Design the piston for a small single-acting air cylinder that indexes component tape, up to four strokes a second.

It runs in an aluminium bore of 10 mm with a 10 mm stroke, on dry filtered air without oil. A nitrile O-ring, 7.2 x 1.5, seals it. The front face carries a 4 mm rod with an M3 end, 5 mm long, whose shoulder seats on that face. A rubber bumper round the rod meets the same face. Between the bore's floor and the cap there is room for a piston up to 11 mm long, after stroke and bumper.

Supply is 0.5 MPa, but it must still index at 0.4. The linkage then needs about 22 N, an estimate, so friction has to stay low. The rod side is open to the atmosphere, and no air may leak through to it. Yearly need: 3,000.

Friction decides this piece. At 0.4 MPa the bore gives 0.4 x 78.5 = 31 N, and 22 of that is spoken for, which leaves 9 N for all drag.

I therefore squeeze the O-ring only lightly. The groove is 7.3 mm in diameter, so the gap to the bore is (10 - 7.3)/2 = 1.35 mm for a 1.5 mm ring, or 10%. It is 2 mm wide, so that the ring has room to spread. As the air brings no oil, ring and bore must get a thin film of grease that suits nitrile at assembly: run dry, the ring could use up the 9 N by itself, and would wear fast.

The material is C360 brass, which is less apt to seize in an aluminium bore than aluminium would be, and turns quickly. The lands are 9.9 mm across, 0.05 clear all round, and stand on both sides of the groove to guide the piston. It is 9 mm long, with its outer edges chamfered 0.3.

The M3 thread for the rod is blind, 6 mm deep. A through hole would let air creep along the thread to the open side. Groove, lands and thread are cut in one chucking, so they are concentric.

CAD program (build123d, mm):

```python
"""Piston."""

from build123d import *

PITCH = {2: 0.4, 2.5: 0.45, 3: 0.5, 4: 0.7}
BORE = 10
PISTON_L = 9
CUT = Mode.SUBTRACT


def spindle(z, *steps, bore=0):
    """A round piece from z upward; each step is (diameter, length), or (diameter, length, diameter at its end) for a cone."""
    points = [(bore / 2, z)]
    for d, length, *end in steps:
        points += [(d / 2, z), ((end or [d])[0] / 2, z + length)]
        z += length
    with BuildPart() as piece:
        with BuildSketch(Plane.XZ):
            Polygon(*dict.fromkeys(points), (bore / 2, z), align=None)
        revolve(axis=Axis.Z)
    return piece.part


def bored(*steps):
    """The room of a hole from z = 0 down; each step is (diameter, length)."""
    return spindle(-sum(length for d, length in steps), *steps[:0:-1], (steps[0][0], steps[0][1] + 1))


def tapped(m, depth):
    return bored((m, depth), (m - PITCH[m], 2 * PITCH[m]))


def head(d, height, edge=0.3):
    return (d, height - edge), (d, edge, d - 2 * edge)


with BuildPart() as piston:
    add(spindle(0, (BORE - 0.7, 0.3, BORE - 0.1), (BORE - 0.1, 2.7), (7.3, 2), *head(BORE - 0.1, PISTON_L - 5)))  # the seal is squeezed 10%, for low drag
    add(Pos(0, 0, PISTON_L) * tapped(3, 6), mode=CUT)  # blind, so that no air passes along the thread

result = piston.part
```
